We need the upper deck of a small classroom rover, 120 a year, used indoors. Datum in plan: the middle of the drive axle, nose toward -y, left side +x.

It rests on eight posts, 4.5 mm across with M2.5 threads, at (±33.5, -71), (±36.5, -25.5), (±39, 36.5) and (±38, 52). A child leans on it with 50 N at (0, -15). An M2.5 screw holds a mast at (-14, 40.5), pushed with 10 N 65 mm above the deck; a 22 mm pad is glued underneath there. An M2.5 rod passes at (0, 51). Cable clips hang from 2.2 mm screws at (±37, 6.5) and (37, -0.5).

Two terminal screws at x = 30.5, y = -46 and -41 must be reachable from above. The tyres' inner faces stand at x = ±62. It should look like a panelled spacecraft, and the pattern may change yearly.

A pattern that changes yearly rules out tooling, so I cut the deck by laser from 3 mm black acrylic. Between the posts at y = -25.5 the hand gives 50 x 73 / 4 = 912 N·mm. Under the hand, the solid strip between two rows of slots is 32.6 mm wide, so the stress is about 19 MPa, against some 70 for the sheet.

The outline is 87 mm wide and 151 mm long. It steps in to x = ±28.5 between y = -57.5 and -34, which uncovers the terminal screws. Post, mast and rod holes are 2.7 mm, and clip holes 2.5 mm.

The panel look comes from small slots and holes, and from seams engraved 0.6 mm wide and only 0.3 mm deep. One seam would run past the mast; it stops 6 mm short on each side, since a groove there would notch the deck where it bends most.

CAD program (FreeCAD, mm):

```python
"""Top deck."""

import math

import FreeCAD as App
import Part
from FreeCAD import Vector

SIDES = (1, -1)
M2_5_CLEAR = 2.7
ST_CLEAR = 2.5  # for the 2.2 mm tapping screws
SHEET = 3
FRONT_POST, WAIST_POST = (33.5, -71), (36.5, -25.5)
POSTS = [(s * x, y) for x, y in (FRONT_POST, WAIST_POST, (39, 36.5), (38, 52)) for s in SIDES]
TAIL_X, TAIL_Y, TAIL_R = 43.5, 59, 8
TOP_OUTLINE = [(20, -92, 4), (38.5, -73, 6), (39.5, -57.5, 2), (28.5, -57.5, 2), (28.5, -34, 4), (42.5, -32, 6), (42, 6, 0), (39.5, 31, 4), (TAIL_X, 34, 3), (TAIL_X, TAIL_Y, TAIL_R)]
SEAM_YS = (-28.5, 6.5)
CENTRE_SLOTS = [(0, -87, 20, 3), (0, -46.5, 5, 20), (0, SEAM_YS[0], 14, 2.5), (0, SEAM_YS[0] - 2, 8, 3), (0, SEAM_YS[1], 8, 2.2)]
PAIRED_SLOTS = [(13.5, SEAM_YS[0], 7, 2.2), (15.5, SEAM_YS[1], 17, 2.2), (21, -65.5, 2.5, 3), (32.5, 24.5, 2.2, 15), (31, 30.8, 4.5, 2.4), (31, 18.2, 4.5, 2.4)]
SLOT_GRIDS = [((28.5, -11), (5.5, 6), (3, 3), (2.4, 3.5)), ((20, 24.5), (6, 6.3), (2, 3), (3.2, 3.2))]  # centre, pitch, count, size
TAIL_SLOTS = [(-7.5, 46, 5, 2.5), (-2, 42.5, 2.5, 6), (7, 43.5, 7, 2.2), (-13, 53.5, 2.2, 4), (20.5, 53.5, 2.5, 5), (30, 50.5, 3.5, 4), (9.5, 55, 7, 2.2), (-6.5, 55.5, 6, 2.2), (-26, 55.5, 7, 2.2)]
SLOT_R = 0.5
WINDOW = (12.5, -47, 7.5, 18)  # a tongue stands into each
WINDOW_TONGUE, WINDOW_CORNER = (4.5, 5), 3
PAIRED_HOLES = [(21.5, -59), (23, -35), (21, -74), (35, -61.5), (18, -84)]
SINGLE_HOLES = [(-3.5, 33), (-1, 27.5), (-1, 22), (-28, 43), (31, 36), (28, 55.5)]
SMALL_HOLE = 2.2
PANEL_X, PANEL_Y = 15, 36.5
MAST_AT, MAST_LAND = (-14, 40.5), 6  # the seam stops short of the mast, where it would notch the deck
SEAMS = [
    ((-31, SEAM_YS[0]), (31, SEAM_YS[0])), ((-33, SEAM_YS[1]), (33, SEAM_YS[1])), ((PANEL_X, PANEL_Y), (PANEL_X + 2, TAIL_Y)),
    ((-34, PANEL_Y), (MAST_AT[0] - MAST_LAND, PANEL_Y)), ((MAST_AT[0] + MAST_LAND, PANEL_Y), (PANEL_X, PANEL_Y)),
]
SEAM_W, SEAM_DEPTH = 0.6, 0.3
CLIPS = [(37, SEAM_YS[1]), (-37, SEAM_YS[1]), (37, -0.5)]
ROD_AT = (0, 51)


def whole(half):
    """The corners of a symmetric outline, from those of its +x half."""
    return [*half, *[(-x, y, r) for x, y, r in reversed(half)]]


def paired(items):
    return [(s * x, *rest) for x, *rest in items for s in SIDES]


def rounded_polygon(corners):
    """A plate of the sheet's thickness, each corner given as x, y, radius."""
    points = [Vector(x, y, 0) for x, y, _ in corners]
    bends = []
    for i, (_, _, r) in enumerate(corners):
        corner = points[i]
        before = (points[i - 1] - corner).normalize()
        after = (points[(i + 1) % len(points)] - corner).normalize()
        half = before.getAngle(after) / 2
        start = corner + before * (r / math.tan(half))
        middle = corner + (before + after).normalize() * (r / math.sin(half) - r)
        end = corner + after * (r / math.tan(half))
        bends.append((start, middle, end))
    edges = []
    for i, (start, middle, end) in enumerate(bends):
        if corners[i][2]:
            edges.append(Part.Arc(start, middle, end).toShape())
        edges.append(Part.LineSegment(end, bends[(i + 1) % len(bends)][0]).toShape())
    return Part.Face(Part.Wire(edges)).extrude(Vector(0, 0, SHEET))


def slots(items):
    return [
        rounded_polygon([(x + i * width / 2, y + j * length / 2, SLOT_R) for i, j in ((-1, -1), (1, -1), (1, 1), (-1, 1))])
        for x, y, width, length in items
    ]


def seam_groove(start, end):
    """A round-ended groove in the top face."""
    z = SHEET - SEAM_DEPTH
    a, b = Vector(*start, z), Vector(*end, z)
    along = (b - a).normalize() * (SEAM_W / 2)
    side = Vector(-along.y, along.x, 0)
    wire = Part.Wire([
        Part.LineSegment(a - side, b - side).toShape(),
        Part.Arc(b - side, b + along, b + side).toShape(),
        Part.LineSegment(b + side, a + side).toShape(),
        Part.Arc(a + side, a - along, a - side).toShape(),
    ])
    return Part.Face(wire).extrude(Vector(0, 0, SEAM_DEPTH))


def top_deck_plate():
    x, y, width, length = WINDOW
    inner, outer, front, rear = x - width / 2, x + width / 2, y - length / 2, y + length / 2
    root, half = outer - WINDOW_TONGUE[0], WINDOW_TONGUE[1] / 2
    window = [(inner + WINDOW_CORNER, front), (outer, front), (outer, y - half), (root, y - half), (root, y + half), (outer, y + half), (outer, rear), (inner, rear), (inner, front + WINDOW_CORNER)]
    cuts = slots(CENTRE_SLOTS + paired(PAIRED_SLOTS) + TAIL_SLOTS)
    for s in SIDES:
        cuts.append(rounded_polygon([(s * u, v, SLOT_R) for u, v in window][::s]))
    for centre, pitch, count, size in SLOT_GRIDS:
        cuts += slots([
            (cx + (i - (count[0] - 1) / 2) * pitch[0], cy + (j - (count[1] - 1) / 2) * pitch[1], *size)
            for cx, cy in paired([centre]) for i in range(count[0]) for j in range(count[1])
        ])
    for places, d in ((POSTS + [MAST_AT, ROD_AT], M2_5_CLEAR), (CLIPS, ST_CLEAR), (paired(PAIRED_HOLES) + SINGLE_HOLES, SMALL_HOLE)):
        for px, py in places:
            cuts.append(Part.makeCylinder(d / 2, SHEET, Vector(px, py, 0)))
    return rounded_polygon(whole(TOP_OUTLINE)).cut(cuts).removeSplitter()


deck = top_deck_plate()
deck = deck.cut([seam_groove(*seam) for seam in SEAMS])

result = deck.removeSplitter()
Part.show(result)
```
